Front half of a rib in a drone's folded wing: it holds the skin in shape between leading edge and spar. Nine per aircraft, 10,800 a year. Datum: leading edge and wing underside; x forward, z up, mm.
- Skin's inner face: flat at z = 3 below, a nose of radius 7 about (−10, 10), then straight to (−41, 31.4) and (−132, 45).
- Spar web: front face at x = −130, 2 thick, with a slot 5.2 wide, from z = 15.4 to 31.6. The rear half of the rib uses the lower half of that slot.
- Spar caps reach forward to x = −122; they fill z = 3 to 6 below and everything above z = 40.9.
- Air load: up to 20 N per rib place at 3 g.
- The user glues it in without measuring. Keep it light.

With nearly eleven thousand a year and a load of 20 N, this is a job for 5 mm foam-core board and a steel-rule die. The board's edge gives the skin a 5 mm glue line, which a thin plywood rib would not.

The outline follows the skin's inner face from the nose to the spar web. Its rear corners are cut away for the caps, so the rib butts squarely on the web between them.

A tongue 8 mm high and 2 mm long sits in the upper half of the web's slot. It is as long as the web is thick, so it ends flush and leaves the rear half free to meet it. The tongue fixes the spanwise place; the caps, 34.9 mm apart, fix the height.

One long hole, 76 × 18 mm, lightens the middle. Its centre is at z = 18, which leaves 5.5 mm of board above its front end and 6 mm below it. A centre at z = 20 would leave 8 mm below, but only 3.5 mm above the front end. That is less than the board's thickness, and such a strip is easily crushed in die-cutting or creased before the skin is glued on.

CAD program (FreeCAD, mm):

```python
"""Nose rib, drawn lying flat: x runs forward from the leading edge, y is the height above the wing's underside (the brief's z), and the thickness runs along z."""

import math
import FreeCAD as App
import Part
from FreeCAD import Vector

BOARD = 5  # fuselage, ribs, fin and elevons
SKIN = 3  # the thinner stock, for the wing's panels and tips and the battery's pads
PLY = 2
THICK_PLY = 3
NOSE_R, NOSE_SLOPE = 10, 24
CREASE_X = -40
CREST_X, CREST_H = -132, 48
NOSE_CORNER = NOSE_R / math.tan(math.radians(NOSE_SLOPE / 2)) - NOSE_R
CREASE_H = (NOSE_CORNER - CREASE_X) * math.tan(math.radians(NOSE_SLOPE))
RIB_TONGUE = 8  # nose rib and rear rib share a slot in the spar's web
SPAR_X, SPAR_H = -131, 40.9
CAP_W = 18
WEB_H = SPAR_H - 2 * THICK_PLY


def polar(radius, angle):
    return Vector(radius * math.cos(angle), radius * math.sin(angle), 0)


# Directions square to the skin, ahead of the crease and behind it
top_slope = math.atan2(CREST_H - CREASE_H, CREASE_X - CREST_X)
front = math.pi / 2 - math.radians(NOSE_SLOPE)
back = math.pi / 2 - top_slope
middle = (front + back) / 2

# The skin's inner face round the nose
nose = Vector(-NOSE_R, NOSE_R, 0)
nose_r = NOSE_R - SKIN
nose_start = nose + Vector(0, -nose_r, 0)
nose_end = nose + polar(nose_r, front)

# Folds have an inside radius of one thickness
crease = Vector(CREASE_X, CREASE_H, 0) - polar(2 * SKIN / math.cos((back - front) / 2), middle)
crease_start = crease + polar(SKIN, front)
crease_end = crease + polar(SKIN, back)

# The room in the wing, less the spar. The tongue fills the upper half of a slot in the web.
web_x = SPAR_X + PLY / 2
cap_x = SPAR_X + CAP_W / 2
cap_top = CREST_H - (cap_x - CREST_X) * math.tan(top_slope) - SKIN / math.cos(top_slope)
web_bottom = SKIN + THICK_PLY
web_top = web_bottom + WEB_H
tongue_bottom = SKIN + SPAR_H / 2
tongue_top = tongue_bottom + RIB_TONGUE

spar_side = Part.makePolygon([
    crease_end,
    Vector(cap_x, cap_top, 0),
    Vector(cap_x, web_top, 0),
    Vector(web_x, web_top, 0),
    Vector(web_x, tongue_top, 0),
    Vector(web_x - PLY, tongue_top, 0),
    Vector(web_x - PLY, tongue_bottom, 0),
    Vector(web_x, tongue_bottom, 0),
    Vector(web_x, web_bottom, 0),
    Vector(cap_x, web_bottom, 0),
    Vector(cap_x, SKIN, 0),
    nose_start,
])
outline = Part.Wire([
    Part.Arc(nose_start, nose + Vector(nose_r, 0, 0), nose_end).toShape(),
    Part.LineSegment(nose_end, crease_start).toShape(),
    Part.Arc(crease_start, crease + polar(SKIN, middle), crease_end).toShape(),
    *spar_side.Edges,
])
rib = Part.Face(outline).extrude(Vector(0, 0, BOARD))

# leaves more than the board's thickness above and below
slot_x, slot_y = -78, 18
slot_l, slot_r = 76, 9
x0, x1 = slot_x - slot_l / 2 + slot_r, slot_x + slot_l / 2 - slot_r
y0, y1 = slot_y - slot_r, slot_y + slot_r
slot = Part.Wire([
    Part.LineSegment(Vector(x0, y0, 0), Vector(x1, y0, 0)).toShape(),
    Part.Arc(Vector(x1, y0, 0), Vector(x1 + slot_r, slot_y, 0), Vector(x1, y1, 0)).toShape(),
    Part.LineSegment(Vector(x1, y1, 0), Vector(x0, y1, 0)).toShape(),
    Part.Arc(Vector(x0, y1, 0), Vector(x0 - slot_r, slot_y, 0), Vector(x0, y0, 0)).toShape(),
])

result = rib.cut(Part.Face(slot).extrude(Vector(0, 0, BOARD)))
Part.show(result)
```
